- Closes the filter of a pool robot from below; the owner opens it by hand. Datum: robot's middle, on the floor.
- The hull's foot is 340 mm across and 226 mm along outside, with 2.8 mm walls, its edge at z 20; the lid shuts on it from below. Beyond x ±123 the side plates form it: they are 220 mm along outside, and their feet rise outward by 3°, from z 20 at x ±120.
- On the lid stands the cartridge, open below, 286 × 209 mm at its foot, 2.3 mm thick. Inside it are two filter panels, 274 × 19 mm, against the front and rear walls. Each of these walls has a window, 262 mm wide and open down to the foot, that bares the panel. The joint must keep dirt in.
- Two spring clips hang at y 0, inner faces at x ±159.4. They are 20 mm wide and 3 mm thick, with 4.8 mm of room behind them and a window 12 mm wide from z 16.8 to 26.6. A pocket of the side plate, 24.4 mm wide outside, stands round each.
- Water enters through the lid, 285 L/min. Two rubber flaps, 118 × 37 mm, close its inlets from above, each on three 4 mm pegs, 44 mm apart, through a 2.8 mm wall.
- Lifted out full of water and dirt, it must carry 190 N, margin included.
- Nothing may hang below z 11. Pool water; 30,000 a year.

Closing, sealing and 190 N of load meet in one wide, flat part, so stiffness decides its shape. It is an ABS moulding with a 2.8 mm floor. A ribbed frame, 26 mm high, stands behind the panels' feet, and two spines cross the lid beside the clips. Short keels below lead the load to the ends.

There, a tooth reaches 4.2 mm into each clip's window. Its flat underside rests there and passes 95 N straight along the clip, and its sloped top pushes the clip aside when the lid goes up.

A 12 mm kerb surrounds the cartridge's foot, and the water presses the panels against it. Low beads at the sides follow the plates' 3°.

Two raised inlets of 108 × 20 mm let the water in at 1.1 m/s. They lie diagonally, and leave the middle free for two finger pockets with a grip bar between them.

The model, in CadQuery:

```python
"""Bottom lid."""

import math
import cadquery as cq

WALL, DRAFT, PLAY = 2.8, 0.7, 0.2  # shell wall, draft in degrees, play between mouldings
SHUT_DRAFT = 3  # of an edge at which the mould's halves shut on each other
RIB_ROOT = 0.7  # radius at a rib's root; between two walls it is half a wall inside, and one wall more outside
HULL_TOP, HULL_FOOT = 296, 20
OUTLINE = [(86, HULL_TOP, 42), (160, 188, 40), (161.2, 116, 20), (117, 76, 12), (117, HULL_FOOT, 0)]
HOOD_X = 120
PROUD = 4  # the hull's end walls stand so far inside the outline
END_WALL_Y = OUTLINE[-1][0] - PROUD
PEG_D = 4
TUB_INSETS = (16, 16, 16, 16, PROUD + WALL + PLAY)  # from each edge of the outline
TUB_X = 170
CLIP_W = 20
CARTRIDGE_X = 143
CARTRIDGE_Y = 104.5
CARTRIDGE_WALL = 2.3
CARTRIDGE_DRAFT = 1
PANEL_L = 274.4
PANEL_T = 19
LID_X, LID_Y, LID_RIB, LID_BEAD, KERB_H, KERB_Y = TUB_X, END_WALL_Y, 26, 1.6, 12, 106.3
FINGER_POCKET, FINGER_TOP = (76, 25.6), 40
INLETS, INLET, INLET_TOP, INLET_PEGS = (56, 56), (108, 20), 35, (-44, 0, 44)
CLIP_GAP = 4.8
CLIP_T = 3
CLIP_X = TUB_X - WALL - CLIP_GAP - CLIP_T  # the clip's inner face
LATCH_W = 11.4
LATCH_H = 9
LATCH_REACH = 4.2


def tan(degrees):
    return math.tan(math.radians(degrees))


def level(z):
    return cq.Workplane("XY", origin=(0, 0, z))


def block(xs, ys, zs, draft=0):
    """A rib or pocket between these limits; with a draft, it narrows from the first height to the second."""
    plan = oblong(xs[1] - xs[0], ys[1] - ys[0], 0, (sum(xs) / 2, sum(ys) / 2))
    return drawn(zs[0], plan, zs[1] - zs[0], draft)


def oblong(w, h, r=0, at=(0, 0)):
    """Corners (x, y, radius) of a rectangle, anticlockwise."""
    return [(at[0] + a * w / 2, at[1] + b * h / 2, r) for a, b in ((1, -1), (1, 1), (-1, 1), (-1, -1))]


def inset(corners, by):
    """Anticlockwise corners moved inward."""
    out = []
    for k, (x, y, r) in enumerate(corners):
        before, after = corners[k - 1], corners[(k + 1) % len(corners)]
        a = cq.Vector(x - before[0], y - before[1]).normalized()
        b = cq.Vector(after[0] - x, after[1] - y).normalized()
        turn = a.cross(b).z
        p = cq.Vector(x, y) + (b - a) * (by / turn)
        out.append((p.x, p.y, r and max(r - math.copysign(1, turn) * by, 0.3)))
    return out


def contour(z, corners):
    """The closed line through corners (x, y, radius) at a height."""
    spots, bends, edges = [cq.Vector(x, y, z) for x, y, _ in corners], [], []
    for k, (p, corner) in enumerate(zip(spots, corners)):
        a, b = (spots[k - 1] - p).normalized(), (spots[(k + 1) % len(spots)] - p).normalized()
        half, r = a.getAngle(b) / 2, corner[2]
        reach = r / math.tan(half)
        bends.append((p + a * reach, p + (a + b).normalized() * (r / math.sin(half) - r), p + b * reach))
    for (start, middle, end), following in zip(bends, bends[1:] + bends[:1]):
        if (start - end).Length > 1e-6:
            edges.append(cq.Edge.makeThreePointArc(start, middle, end))
        if (following[0] - end).Length > 1e-6:
            edges.append(cq.Edge.makeLine(end, following[0]))
    return cq.Wire.assembleEdges(edges)


def drawn(z, corners, length, draft=DRAFT):
    """Corners extruded upward from a height (downward, if length is negative), narrowing by the draft."""
    far = inset(corners, abs(length) * tan(draft))
    return cq.Workplane(obj=cq.Solid.makeLoft([contour(z, corners), contour(z + length, far)], True))


def corner_r(wall, inward):
    """The radius of a shell's corner, so far in from its outer face."""
    return 1.5 * wall - inward


def ring_of(shape):
    """A shape and its copy half a turn round."""
    return shape.union(shape.rotate((0, 0, 0), (0, 0, 1), 180))


def panel_y(z):
    """Where a filter panel's outer face lies against the cartridge."""
    return CARTRIDGE_Y - CARTRIDGE_WALL - (z - HULL_FOOT) * tan(CARTRIDGE_DRAFT)


def lid_domes(wall):
    """The two inlet plateaus, and the two finger pockets with the grip bar between them."""
    (x, y), under = INLETS, HULL_FOOT - WALL
    inlet = oblong(INLET[0] + 18, INLET[1] + 26, 6, (x, y - 3))
    finger = oblong(*FINGER_POCKET, 9, (0, FINGER_POCKET[1] / 2 + 1.75))
    plateau, pocket = (
        drawn(under, inset(plan, wall), top - wall - under, 2).faces(">Z").edges().fillet(corner_r(WALL, wall))
        for plan, top in ((inlet, INLET_TOP), (finger, FINGER_TOP))
    )
    return ring_of(plateau).union(ring_of(pocket))


def lid_kerb():
    """It stands round the cartridge's foot, in front of the panels and close inside the side plates. The water presses cartridge and panels against it, and so seals them."""
    side, notch, pocket = TUB_X - WALL - 0.3, CLIP_X - PLAY, CLIP_W / 2 + 2 * PLAY + 2
    end, post, window, face = CARTRIDGE_X + PLAY, CARTRIDGE_Y + PLAY, PANEL_L / 2 - 6.5, panel_y(HULL_FOOT) + 0.1

    def whole(quarter):
        corners = []
        for s in (1, -1):
            corners += [(s * x, s * y, r) for x, y, r in quarter]
            corners += [(-s * x, s * y, r) for x, y, r in quarter[::-1]]
        return corners

    outside = whole([(notch, pocket, 0), (side, pocket, 0), (side, KERB_Y, 3), (window - 2, KERB_Y, 0), (window - 2, face + 2, 0)])
    seat = whole([(end, post, corner_r(CARTRIDGE_WALL, -PLAY)), (window, post, 0), (window, face, 0)])
    kerb = drawn(HULL_FOOT, outside, KERB_H, 0.55).cut(drawn(HULL_FOOT, seat, KERB_H, -0.55))
    for x, a, b in ((notch - 2, -pocket, pocket), (side - 2, pocket + 2, KERB_Y - 2), (side - 2, 2 - KERB_Y, -pocket - 2)):
        well = [(end + 2.2, a, 1), (x, a, 1), (x, b, 1), (end + 2.2, b, 1)]
        kerb = kerb.cut(ring_of(drawn(HULL_FOOT, well, KERB_H, -1)))
    return kerb


def is_rib_root(edge):
    """Whether it lies on the lid's floor at the foot of the frame, a spine or the kerb."""
    c = edge.Center()
    x, y = abs(c.x), abs(c.y)
    on_floor = abs(c.z - HULL_FOOT) < 0.01 and x < LID_X - 1 and y < LID_Y - 1
    return on_floor and (x > 125 or y > 78 or (x > 60 and y < 20))


under, (x, y), notch = HULL_FOOT - WALL, INLETS, CLIP_X
guide, inner, spine = panel_y(HULL_FOOT) - PANEL_T - 0.4, CARTRIDGE_X - CARTRIDGE_WALL - 0.5, CLIP_W / 2 + 2 * PLAY + 3
bead_y = OUTLINE[-1][0] - TUB_INSETS[-1]

lid = level(HULL_FOOT).rect(2 * LID_X, 2 * LID_Y).extrude(-WALL).union(lid_domes(0))
dome_feet = cq.selectors.BoxSelector((1 - LID_X, 1 - LID_Y, HULL_FOOT - 0.1), (LID_X - 1, LID_Y - 1, HULL_FOOT + 0.1))
lid = lid.edges(dome_feet).fillet(WALL / 2)

# A frame behind the panels' feet and two spines carry the water when the robot is lifted out; keels take the load on to the teeth
plan = oblong(2 * inner, 2 * guide, 3)
frame = drawn(HULL_FOOT, plan, LID_RIB, 0.55).cut(drawn(HULL_FOOT, inset(plan, 2), LID_RIB, -0.55))
spines = block((1 - inner, inner - 1), (spine - 1, spine + 1), (HULL_FOOT, HULL_FOOT + LID_RIB - 1), 0.55).mirror("XZ", union=True)
keels = block((inner - 40, LID_X - 2), (spine - 1.2, spine + 1.2), (under, under - 5), 1).mirror("XZ", union=True)
lid = lid.union(frame).union(spines).union(ring_of(keels)).union(lid_kerb())
lid = lid.cut(lid_domes(WALL))
lid = lid.edges().filter(is_rib_root).fillet(RIB_ROOT)

# a bead that follows the draft of the side plates' feet, and shuts on them
rise = (
    cq.Workplane("XZ", origin=(0, bead_y, 0))
    .polyline([(HOOD_X, HULL_FOOT), (LID_X, HULL_FOOT), (LID_X, HULL_FOOT + (LID_X - HOOD_X) * tan(SHUT_DRAFT))])
    .close()
    .extrude(2 * bead_y)
)
hollow = drawn(HULL_FOOT, inset(oblong(2 * LID_X, 2 * bead_y, 4), LID_BEAD), WALL, -1)
hollow = hollow.cut(block((notch - 1, LID_X), (-spine, spine), (under, HULL_FOOT + WALL)))
lid = lid.union(ring_of(rise.cut(hollow)))
lid = lid.intersect(level(under - 6).rect(2 * LID_X, 2 * LID_Y).extrude(2 * LID_RIB).edges("|Z").fillet(4))

inlet = level(INLET_TOP).center(x, y).rect(*INLET).extrude(-WALL).edges("|Z").fillet(6)
pegs = level(INLET_TOP).pushPoints([(x + u, y - INLET[1] / 2 - 7) for u in INLET_PEGS]).circle(PEG_D / 2).extrude(-WALL)
lid = lid.cut(ring_of(inlet)).cut(ring_of(pegs))

lid = lid.cut(ring_of(block((notch, LID_X + 1), (-CLIP_W / 2 - 0.3, CLIP_W / 2 + 0.3), (under, HULL_FOOT + 3))))
tooth = (
    cq.Workplane("XZ", origin=(0, LATCH_W / 2, 0))
    .polyline([(notch - 0.5, under), (CLIP_X + LATCH_REACH, under), (CLIP_X + LATCH_REACH, under + 2), (notch - 0.5, under + LATCH_H + 0.5)])
    .close()
    .extrude(LATCH_W)
    .intersect(block((notch - 2, LID_X), (-LATCH_W / 2, LATCH_W / 2), (under, under + 2 * LATCH_H), DRAFT))
)
lid = lid.union(ring_of(tooth))

result = lid
```
